The lower end of a ball screw hangs free inside a hollow press ram and would whip. A ring on its tip should steady it.

- Screw tip: 20 mm diameter, 15 mm long, below a shoulder of 32 mm. A washer 30 mm across closes it from below.
- Ram bore: 50 mm, steel, greased.
- The screw turns at up to 600 rpm while the ram slides past at 100 mm/s, over 200 mm.
- The ram is closed at its lower end, so air must get past the ring in both directions.
- Temperature inside the ram: 20 to 50 °C.
- Sideways load is only the screw's own whip.
- The ring must never seize in the bore or score it.
- Quantity: 120 a year.

Running against a steel bore without scoring it calls for a soft, slippery material. Acetal suits, and turns cleanly from bar: bored, drilled, parted off and faced.

Acetal grows more than steel, by roughly 98 millionths per degree. Over 30 °C a 50 mm ring gains about 0.15 mm on the bore. The outside is therefore 49.6 mm, which leaves about 0.25 mm of the 0.4 mm play when warm, before any swelling from moisture. The bore is 20.1 mm, and the length of 15 mm fills the space between shoulder and washer.

The ram displaces 196 cm³ of air a second. Four 5 mm holes pass it at about 2.5 m/s. They lie on a 38 mm circle, just outside both the washer and the screw's shoulder, so neither covers them. Edges are chamfered 0.5 mm to ride over the grease.

The part in FreeCAD (millimetres):

```python
"""Tip ring."""

import math
import FreeCAD as App
import Part
from FreeCAD import Vector

LEAD_IN = 0.5
RAM_BORE = 50
END_D = 20
AIR_HOLE = 5
TIP_L = 15
TIP_PLAY = 0.4  # the acetal ring grows more than the ram's bore when warm


def ring_of(d, count, z=0):
    angles = [math.radians(360 * k / count) for k in range(count)]
    return [Vector(d / 2 * math.cos(a), d / 2 * math.sin(a), z) for a in angles]


def sleeve(bore, d, length, edge=LEAD_IN):
    tube = Part.makeCylinder(d / 2, length).cut(Part.makeCylinder(bore / 2, length))
    rims = [e for e in tube.Edges if isinstance(e.Curve, Part.Circle)]
    return tube.makeChamfer(edge, rims)


ring = sleeve(END_D + 0.1, RAM_BORE - TIP_PLAY, TIP_L)
TIP_VENTS = [Part.makeCylinder(AIR_HOLE / 2, TIP_L, p) for p in ring_of(38, 4)]

result = ring.cut(TIP_VENTS)
Part.show(result)
```
